- Job: foot of a satellite servicing arm, between a flat test plate and the arm's conical base. Two needed a year.
- Datum: plate's top and the arm's vertical axis.
- Plate: M8 threads, 12 on a 340 mm circle at 0°, 30° and so on, and 24 on 318 mm, in pairs 4.5° either side of 15°, 45° and so on. Two 6 mm dowels stand 14 mm out of it on 254 mm, at 90° and 210°.
- Cone: foot 219 mm inside and 278 mm outside, 16 mm above the plate. It must be centred. Twelve M8 screws reach 13 mm below its foot, on 254 mm at 15°, 45° and so on; a 6 mm dowel clocks it at 330°.
- Harness clamp: two posts with 8 mm M4 studs, 48 mm apart on a line at 60° through the axis, standing 9 mm above the plate.
- Load: 372 Nm bending or twisting; vibration with a 70 kg arm.

The cone's screws need 13 mm of thread, but the plate's screws need only a flange. So I mill the ring from 7075 plate with a 16 mm high hub and a 9 mm flange, 360 mm across. Twelve ribs, 3 mm thick, tie the flange to the hub. Each runs between a pair of inner screws and clears their 13 mm heads by about 4.5 mm.

At 372 Nm the worst cone screw takes 4 × 372 / (12 × 0.254) = 488 N. That is little; the shaking will be the real test.

A 2 mm high spigot of 218.8 mm centres the cone with 0.1 mm of radial play. One plate dowel enters a round hole and the other a slot, so small errors of spacing don't jam them.

The middle is open except for a bar 14 mm wide and 9 mm thick, which takes the two posts. Its corners have a 10 mm radius.

The part in CadQuery (millimetres):

```python
"""Base ring."""

import math
import cadquery as cq

CLEAR = {2: 2.4, 2.5: 2.9, 3: 3.4, 4: 4.5, 5: 5.5, 8: 9, 12: 13.5}
FLANGE_PLAY = 0.1
PRESS = 0.02  # a dowel's hole is reamed so much under size, and the hole that slides over it so much over
DOWEL_FLOAT = 1.5  # the second dowel of a pair stands in a slot, so much longer than wide
CORNER = 3.5  # inside corner left by a 6 mm cutter
DOWEL = 6
RING_R, RING_THICK, RING_HUB, RING_HEIGHT, RING_BORE, RING_RIB = 180, 9, 143, 16, 105, 3
RIBS, RING_OUTER_BOLTS, RING_INNER_BOLTS, RING_INNER_ANGLE = 12, 170, 159, 4.5
CONE_BORE = 109.5
CONE_BOLTS = 127
CONNECTOR_ANGLE = 150
BASE_DOWELS = (90, 210)
CONE_DOWEL = 330
CROSSBAR = 14
CROSSBAR_ANGLE = CONNECTOR_ANGLE - 90
BASE_POST_AT = 24


def polar(r, angle):
    return r * math.cos(math.radians(angle)), r * math.sin(math.radians(angle))


def circle_of(r, count, start):
    """Places on a bolt circle."""
    return [polar(r, start + 360 * k / count) for k in range(count)]


def ring_bolts():
    inner = [polar(RING_INNER_BOLTS, (k + 0.5) * 360 / RIBS + side * RING_INNER_ANGLE) for k in range(RIBS) for side in (-1, 1)]
    return circle_of(RING_OUTER_BOLTS, RIBS, 0) + inner


RING_RIB_SLOPE = [(RING_HUB + 4, RING_HEIGHT), (RING_R, RING_THICK + 1)]


def ring_windows():
    crossbar = cq.Workplane("XY").rect(2 * RING_R, CROSSBAR).extrude(RING_THICK)
    return (
        cq.Workplane("XY")
        .circle(RING_BORE)
        .extrude(RING_THICK)
        .cut(crossbar)
        .edges("|Z")
        .fillet(10)
        .rotate((0, 0, 0), (0, 0, 1), CROSSBAR_ANGLE)
    )


# hub and ribs, the ribs sloping down to the rim
hub = (
    cq.Workplane("XY")
    .circle(RING_HUB)
    .extrude(RING_HEIGHT)
    .polarArray((RING_HUB + RING_R) / 2, 0, 360, RIBS)
    .rect(RING_R - RING_HUB + 4, RING_RIB)
    .extrude(RING_HEIGHT)
    .edges("|Z")
    .filter(lambda e: math.hypot(e.Center().x, e.Center().y) < RING_HUB + 0.1)
    .fillet(CORNER)
    .rotate((0, 0, 0), (0, 0, 1), 180 / RIBS)
)
envelope = (
    cq.Workplane("XZ")
    .polyline([(0, 0), (0, RING_HEIGHT)] + RING_RIB_SLOPE + [(RING_R, 0)])
    .close()
    .revolve(360, (0, 0, 0), (0, 1, 0))
)

disc = cq.Workplane("XY").circle(RING_R).extrude(RING_THICK)
spigot = cq.Workplane("XY", origin=(0, 0, RING_HEIGHT)).circle(CONE_BORE - FLANGE_PLAY).extrude(2)  # spigot for the cone
bore = cq.Workplane("XY", origin=(0, 0, RING_THICK)).circle(RING_BORE).extrude(RING_HEIGHT + 2 - RING_THICK)

ring = hub.intersect(envelope).union(disc).union(spigot).cut(bore).cut(ring_windows())

# bolts and posts
ring = (
    ring.pushPoints(circle_of(BASE_POST_AT, 2, CROSSBAR_ANGLE))
    .circle(4 / 2)
    .cutBlind(RING_THICK)
    .pushPoints(ring_bolts())
    .circle(CLEAR[8] / 2)
    .cutBlind(RING_THICK)
    .pushPoints(circle_of(CONE_BOLTS, RIBS, 180 / RIBS))
    .circle(8 / 2)
    .cutBlind(RING_HEIGHT)
)

# dowels: the slot fits its dowel across, and points at the one that locates the piece
hole_at, slot_at = [polar(CONE_BOLTS, angle) for angle in BASE_DOWELS]
slot_angle = math.degrees(math.atan2(hole_at[1] - slot_at[1], hole_at[0] - slot_at[0]))
ring = (
    ring.pushPoints([hole_at])
    .circle((DOWEL + PRESS) / 2)
    .cutBlind(RING_HEIGHT)
    .pushPoints([slot_at])
    .slot2D(DOWEL_FLOAT + DOWEL + PRESS, DOWEL + PRESS, slot_angle)
    .cutBlind(RING_HEIGHT)
    .pushPoints([polar(CONE_BOLTS, CONE_DOWEL)])
    .circle((DOWEL - PRESS) / 2)
    .cutBlind(RING_HEIGHT)
)

result = ring
```
